A painting robot stands on a steel riser. Before the robot is mounted, fitters push the bare 35 kg riser over its floor anchors with hand bars. This part holds the end of one bar.

- The bar is 40 mm wide and 25 mm high, lies flat, and points outward from the riser's centre.
- The part stands on the riser's round steel foot, 370 mm across, and is welded to it. A collar 205 mm across rises from the middle of that foot, so there are 82 mm between collar and rim.
- A fitter pushes sideways or lifts with 150 N, 400 mm outside the part's mouth.
- The bar must slide in and out by hand, also after painting.
- Wet floor, paint mist.
- Four to a riser, 4,000 a year.

A standard box section already has the shape of a bar's socket, so the part is a sawn length of mild steel tube, 50 x 40 mm with 4 mm walls. Nothing needs machining, and steel suits the steel foot.

The opening is 42 x 32 mm. That gives the bar 2 mm of play in width and 7 mm in height, enough for paint and for the tube's inside corners of 4 mm radius, which a square-edged bar must clear.

At 60 mm long it fits the 82 mm between collar and rim. The length also sets the grip: 150 N at 400 mm is 60 N·m, which the bar passes on as about 60 / 0.06 = 1 kN at the socket's inner end. The mouth bears the fitter's 150 N as well, so 1.15 kN. A shorter piece would raise the 1 kN in proportion. Both ends stay open, so water and dirt can be pushed through.

The part in build123d (millimetres):

```python
"""Riser socket, drawn on end: z runs outward along the bar from the inner end, x across the bar, and y is up on the riser."""

from build123d import *

SOCKET_W = 50
SOCKET_H = 40
SOCKET_WALL = 4
SOCKET_L = 60


def outline(points, r=0, inset=0):
    """A polygon with round corners, which may be set in."""
    with BuildSketch() as shape:
        with BuildLine():
            Polyline(*points, close=True)
        make_face()
        if inset:
            offset(amount=-inset, kind=Kind.INTERSECTION)
        if r:
            fillet(shape.vertices(), r)
    face = shape.face()
    return face if face.normal_at().Z > 0 else -face


def oblong(size, r=0, at=(0, 0)):
    (w, h), (x, y) = size, at
    return outline([(x - w / 2, y - h / 2), (x + w / 2, y - h / 2), (x + w / 2, y + h / 2), (x - w / 2, y + h / 2)], r)


w = SOCKET_W
h = SOCKET_H
wall = SOCKET_WALL
length = SOCKET_L

with BuildPart() as tube:
    extrude(oblong((w, h), 2 * wall), amount=length)
    extrude(oblong((w - 2 * wall, h - 2 * wall), wall), amount=length, mode=Mode.SUBTRACT)

result = tube.part
```
